- Keeps dust and splashing water out of a drone's battery box where its door shuts.
- Door: flat plate, 142 x 95 mm, corners rounded 2 mm. Datum: its middle.
- Box mouth: bare sheet edges 1.2 mm thick, 142 x 96 mm outside, with the same middle.
- Shut, door and edges stand 2 mm apart. An over-centre latch on one side pulls the door in, and a hinge holds the other.
- Rivet tails 3.5 mm across stand on the door's inner face, 8 mm from its left and right edges.
- The battery slides out through the mouth many times a day.
- Rain, dust, IP54.
- 300 a year.

The sheet edges are narrow and the latch is light, so the seal must be soft: foam 3 mm thick, pressed by a third to the 2 mm gap. It also gives the over-centre latch something to pull against.

It is stuck to the door, not the box, where the battery would scrape it off. Cutting it by laser as one closed frame leaves no joints at the corners, and 300 a year don't justify a die.

The outline follows the door, 142 x 95 mm. The band is 5 mm wide. The rivet tails begin 6.25 mm from the edge, so it passes them by 1.25 mm and lies flat.

At the sides the box's edge falls fully on the band. Above and below, the door is 0.5 mm shorter than the box, so only 0.7 mm of the 1.2 mm edge bears on foam. That is the place to watch in the water test.

CAD program (build123d, mm):

```python
"""Door seal."""

from build123d import *

CUT = Mode.SUBTRACT
ROOT_Z = 448
SHELL_ROWS = [(-33, 101, 116), (-27, 113, 128), (-16, 125, 139), (-3, 130, 144), (13, 124, 137), (29, 107.8, 118.8)]
BELLY_Z = ROOT_Z + SHELL_ROWS[0][0]
BOX_W = 142
BOX_Z = 319
DOOR_SEAL_T = 3
DOOR_SEAL_W = 5
DOOR_H = BELLY_Z - BOX_Z - 1

# The latch presses it by a third onto the box's edges
with BuildPart() as seal:
    with BuildSketch():
        RectangleRounded(BOX_W, DOOR_H, 2)
        RectangleRounded(BOX_W - 2 * DOOR_SEAL_W, DOOR_H - 2 * DOOR_SEAL_W, 2, mode=CUT)
    extrude(amount=DOOR_SEAL_T)

result = seal.part
```
